Please design the lower stub shaft of a film roller.

The roller is a steel tube, 65 mm outside, with a seat bored 60 mm wide and 20 mm deep in its end. Rubber is bonded to its outside, and the tube must stay straight, so no heat may go into it. The other end is closed by a similar stub without an opening; either may go in last.

Below the tube sits a ball bearing 6002 (15 × 32 × 9 mm). Measured from the tube's end face, it lies between 17 and 26 mm. Its inner ring is 20.4 mm across at the face and must be located lengthwise.

The film pulls sideways on the roller with up to 300 N, half of it on this end. The roller turns at up to about 400 rpm, and this end passes on no torque. Two rollers a machine make 600 stubs a year.

Without welding, the stub has to hold by a press fit. Its plug is 60.05 mm across and 18 mm long, so it grips the 60 mm seat with 0.05 mm of interference. A rim of 65 mm by 3 mm meets the tube's end and sets the depth.

Below the rim a 20 mm neck, 14 mm long, brings the shoulder to 17 mm from the tube, where the bearing starts. It touches only the inner ring. The last 9 mm are 15.01 mm, a light press for that ring.

The load is small: 150 N at 18.5 mm bend the neck with 2.8 N m, or about 4 MPa. The bearing sets the sizes.

A 5 mm hole runs right through. Pressing the second stub into a closed tube would trap air behind it, and the hole lets it out. The piece is turned from S355 bar in two set-ups, the second holding it by the plug.

The model, in OpenSCAD:

```openscad
// Foot journal, drawn upside down: z = 0 is the tube's end face, and +z points down to the bearing.

$fn = 96;

SEAT = 0.01;
BUSH_PRESS = 0.05;
SOLE_Z = 58;
FILM_Z = 74;
DRUM_D = 65;
DRUM_Z = FILM_Z;
DRUM_SEAT = [60, 20];
JOURNAL_D = 15;
VENT_D = 5;
CUP_SEAT = 10;
eps = 0.1;

// A turned piece from [diameter, length] steps, with its edges broken.
module stepped(steps, edge = 0.5, z = 0) {
    last = len(steps) - 1;
    outer = [
        for (k = 0, at = z; k <= last; at = at + steps[k][1], k = k + 1)
            let (
                r = steps[k][0] / 2,
                end = at + steps[k][1],
                before = k > 0 ? r - steps[k - 1][0] / 2 : 2 * edge,
                after = k < last ? r - steps[k + 1][0] / 2 : 2 * edge
            )
            each concat(
                before > 1.5 * edge ? [[r - edge, at], [r, at + edge]] : [[r, at]],
                after > 1.5 * edge ? [[r, end - edge], [r - edge, end]] : [[r, end]]
            )
    ];
    rotate_extrude()
        polygon(concat(outer, [[0, outer[len(outer) - 1][1]], [0, z]]));
}

// a journal is pressed into the bored tube up to its rim, and no weld pulls it
PLUG = [DRUM_SEAT[0] + BUSH_PRESS, DRUM_SEAT[1] - 2];
PLUG_RIM = [DRUM_D, 3];

steps = [
    PLUG,
    PLUG_RIM,
    [20, DRUM_Z - SOLE_Z + CUP_SEAT - 9 - PLUG_RIM[1]],
    [JOURNAL_D + SEAT, 9]
];

difference() {
    stepped(steps, z = -PLUG[1]);
    translate([0, 0, -PLUG[1] - eps])
        cylinder(d = VENT_D, h = PLUG[1] + DRUM_Z - SOLE_Z + CUP_SEAT + 2 * eps);
}
```
